Close the lower end of a gripper's air cylinder so that it can be opened again for service. All heights are from the body's mounting face.

The opening is 17 across up to 3.7. From there a taper 0.6 long leads into the 16 mm bore. A retaining ring DIN 472 17 x 1 lies with its upper face at 2.8 and must hold your part. The room below it belongs to the robot's adapter. Use an O-ring 14 x 1.

The piston's lowest piece, a flat disc 13 across, must be stopped at 7.1. A countersunk screw hole opens 7.1 wide in the disc's middle. Air enters through a 1 mm hole centred at 7.2 and has to get under the piston from there. Pressure is 8 bar at most, and the air and a spring bring the piston down with up to 182 N. It lands at up to about 0.8 m/s, with some 25 g of moving parts. The yearly need is 600.

Air at 8 bar pushes the cap out with 201 x 0.8 = 161 N. The piston presses with up to 182 N, and its landing adds a blow: 25 g at 0.8 m/s carry 0.5 x 0.025 x 0.8² = 0.008 J, or 8 N mm. Stopped within only 0.005 mm, they would load the cap with 2 x (8 / 0.005 + 182) = 3560 N. The ring and the cap give more than that, so the blow stays below the 3.6 kN or so that the ring's groove bears. The cap is turned from 6061-T6.

A flange, 16.8 across and 0.8 thick, lies between the ring and the body's shoulder with 0.1 mm to spare. The plug above it is 15.9 across. Its groove, 14.4 across and 1.3 wide, squeezes the O-ring by 20% and lies above the taper, in the true bore.

The plug ends at 6.4, which is 0.3 below the air hole's edge. A boss 10 across rises the last 0.7 mm and stops the piston at 7.1. Around it a gap stays open for the air.

The cap sits deep in the body with nothing to grip, so it has an M3 thread in its outer face, by which a screw draws it out. The hole is blind and leaves 1 mm of metal.

The model, in OpenSCAD:

```openscad
// End cap. z = 0 is its outer face, 2.8 above the body's mounting face; the boss points up, into the cylinder.

$fn = 96;
eps = 0.01;

SMALL_EDGE = 0.2;
BORE = 16;
STATIC_GROOVE_W = 1.3;
STATIC_GROOVE_DEPTH = 0.8;
CAP_SEAT_D = 17;
CAP_SEAT_Z = 3.7;
CLIP_Z = 1.8;
CLIP_T = 1;
M3 = 3;
M3_PITCH = 0.5;
CAP_Z = CLIP_Z + CLIP_T;
CAP_L = 3.6;
CAP_PLAY = 0.1;
CAP_GROOVE_Z = 1.6;
BOSS_D = 10;
BOSS_L = 0.7;
CAP_FLANGE_T = CAP_SEAT_Z - CAP_Z - CAP_PLAY;
// a blind M3 by which it is drawn out
PULL_THREAD = 2.5;
PULL_DRILL_DEPTH = 3.3;

// Revolves a profile of [diameter, z] about z.
module turned(profile) {
    rotate_extrude()
        polygon([for (p = profile) [p[0] / 2, p[1]]]);
}

function ring_profile(inner, outer, z, width) =
    [[inner, z], [outer, z], [outer, z + width], [inner, z + width]];

CAP_D = BORE - CAP_PLAY;
CAP_FLANGE_D = CAP_SEAT_D - 2 * CAP_PLAY;
CAP_GROOVE_D = BORE - 2 * STATIC_GROOVE_DEPTH;
CAP_PROFILE = [
    [CAP_FLANGE_D, 0],
    [CAP_FLANGE_D, CAP_FLANGE_T],
    [CAP_D, CAP_FLANGE_T],
    [CAP_D, CAP_L - SMALL_EDGE],
    [CAP_D - 2 * SMALL_EDGE, CAP_L],
    [BOSS_D, CAP_L],
    [BOSS_D, CAP_L + BOSS_L]
];

difference() {
    turned(concat([[0, 0]], CAP_PROFILE, [[0, CAP_L + BOSS_L]]));
    turned(ring_profile(CAP_GROOVE_D, BORE, CAP_GROOVE_Z, STATIC_GROOVE_W));
    translate([0, 0, -eps]) {
        cylinder(d = M3, h = PULL_THREAD + eps);
        cylinder(d = M3 - M3_PITCH, h = PULL_DRILL_DEPTH + eps);
    }
}
```
